On the left side of a tilting table, a 100 mm journal turns in a plain, oiled bore through an iron cheek. Chips and coolant must be kept off that joint.

- The part fixes to the journal's end and turns with it, through 90°.
- The journal's end stands 0.3 mm outside the cheek's face. It has a 30 mm bore and three M8 tapped holes, 17 deep, on a 40 mm radius.
- The cheek also has an open 9 mm hole, 79 mm from the axis, to be hidden at every tilt.
- The cheek's rounded top has a radius of 110 mm; stay inside it.
- Operators reach past it, so nothing should catch a sleeve.
- No working load. Yearly need: 40.

To hide the 9 mm hole at 79 mm, the disc needs a radius of at least 83.5. I make it 104, which covers the joint widely and still stays 6 inside the cheek's edge.

It is C45, turned from a sawn slice. A spigot 4 mm long and 29.96 in diameter centres it in the journal's bore, so the rim runs true. The flat back rests on the journal's end, which by itself keeps the 0.3 mm gap to the cheek. Empty, that gap would stop spray and all but the finest chips, but it is no seal: coolant that runs down the cheek's face would creep through it to the journal. So the cover is fitted with the gap full of water-resistant grease, about 8 cm³ from the journal out to the rim. The grease is spread a little thick on the cover's back, but not where that rests on the journal's end; the surplus comes out all round the rim and is wiped off. Coolant slowly washes the grease away from the rim inward, so once a year the cover is taken off and greased afresh.

The three M8 screws are countersunk so that no head stands proud. The disc is 11 mm thick: the 18.4 mm countersinks take 4.7 and leave 6.3 of steel under the heads. The outer edge is rounded to 2 mm for hands and sleeves.

CAD program (build123d, mm):

```python
"""Trunnion cover."""

import math
from build123d import *

RUN = 0.04  # running play, off the shaft
CLEAR = {5: 5.5, 6: 6.6, 8: 9, 10: 11, 12: 13.5}
READING_EDGE = 0.3
TRUNNION_BORE = 30
SCALE_SCREW_R = 40
DISC_SPIGOT_L = 4
COVER_R, COVER_T = 104, 11
COVER_SINK_D = 18.4


def polar(r, angle):
    return r * math.cos(math.radians(angle)), r * math.sin(math.radians(angle))


def circle_of(r, count, z=0, start=0):
    return [Pos(*polar(r, start + 360 * k / count), z) for k in range(count)]


SCALE_SCREWS = circle_of(SCALE_SCREW_R, 3, start=90)


def turn(*corners, mode=Mode.ADD):
    """Revolves a section of (radius, z) or (radius, z, corner radius) about z."""
    revolve(Plane.XZ * outline(*corners), Axis.Z, mode=mode)


def outline(*corners):
    """A face through (u, v) or (u, v, corner radius)."""
    with BuildSketch(mode=Mode.PRIVATE) as sketch:
        with BuildLine():
            Polyline([c[:2] for c in corners], close=True)
        make_face()
        for c in corners:
            if len(c) == 3:
                fillet(sketch.vertices().sort_by_distance((*c[:2], 0))[0], c[2])
    return sketch.sketch


def lifted(places, z, turned=Location()):
    return [place * Pos(0, 0, z) * turned for place in places]


def end_disc(r, thickness, edge):
    """A disc on a trunnion's end, centred in its bore."""
    spigot = (TRUNNION_BORE - RUN) / 2
    turn((0, -DISC_SPIGOT_L), (spigot - 0.5, -DISC_SPIGOT_L), (spigot, 0.5 - DISC_SPIGOT_L), (spigot, 0), (r - READING_EDGE, 0), (r, READING_EDGE), (r, thickness, edge), (0, thickness))


with BuildPart() as cover:
    end_disc(COVER_R, COVER_T, 2)  # fitted with grease between its back and the cheek, against coolant
    with Locations(*lifted(SCALE_SCREWS, COVER_T)):
        CounterSinkHole(CLEAR[8] / 2, COVER_SINK_D / 2, counter_sink_angle=90)

result = cover.part
```
